We need a lid for the service opening in a robot arm's connector plate. The opening is 22 mm square. Round its centre the plate, which is 4 mm thick steel, has four M4 through threads on a 32 mm square. Other screw heads leave a free area 52 mm square about the same centre.

The lid is seldom opened. It must keep dust and splashes out (IP54, with liquid gasket) and take a boot or a dropped spanner. Screws shouldn't stick out behind the plate, where wires run. We build 300 arms a year, one lid each.

A flat square does the job: laser cut from S235, with no bends and no machining.

I make it 44 mm square. It then laps the opening by 11 mm on every side, which gives the gasket a proper land, and stays inside the free 52 mm. The four holes are Ø4.5 on the 32 mm square, so their centres lie 6 mm in from the lid's edges, outside the opening's corners.

It is 4 mm thick. That is more than sealing needs, but it shrugs off knocks. It also suits a stock M4 × 8 screw, which passes 4 mm of lid and 4 mm of plate and ends flush with the back. The corners are rounded to 4 mm.

CAD program (FreeCAD, mm):

```python
"""Port cover."""

import FreeCAD as App
import Part
from FreeCAD import Vector

CLEAR = {3: 3.4, 4: 4.5, 5: 5.5, 6: 6.6, 8: 9, 10: 11, 12: 13.5, 16: 17.5, 20: 22}


def corners(length, width):
    return [(i * length / 2, j * width / 2) for i in (-1, 1) for j in (-1, 1)]


PLATE_T = 4
PORT_SIZE = 44
PORT_SCREWS = corners(32, 32)

t = PLATE_T
holes = [(CLEAR[4], PORT_SCREWS)]

flat = Part.makeBox(PORT_SIZE, PORT_SIZE, t, Vector(-PORT_SIZE / 2, -PORT_SIZE / 2, 0))
flat = flat.makeFillet(4, [e for e in flat.Edges if e.BoundBox.ZLength > t / 2])
for d, places in holes:
    for x, y in places:
        flat = flat.cut(Part.makeCylinder(d / 2, t + 2, Vector(x, y, -1)))

result = flat
Part.show(result)
```
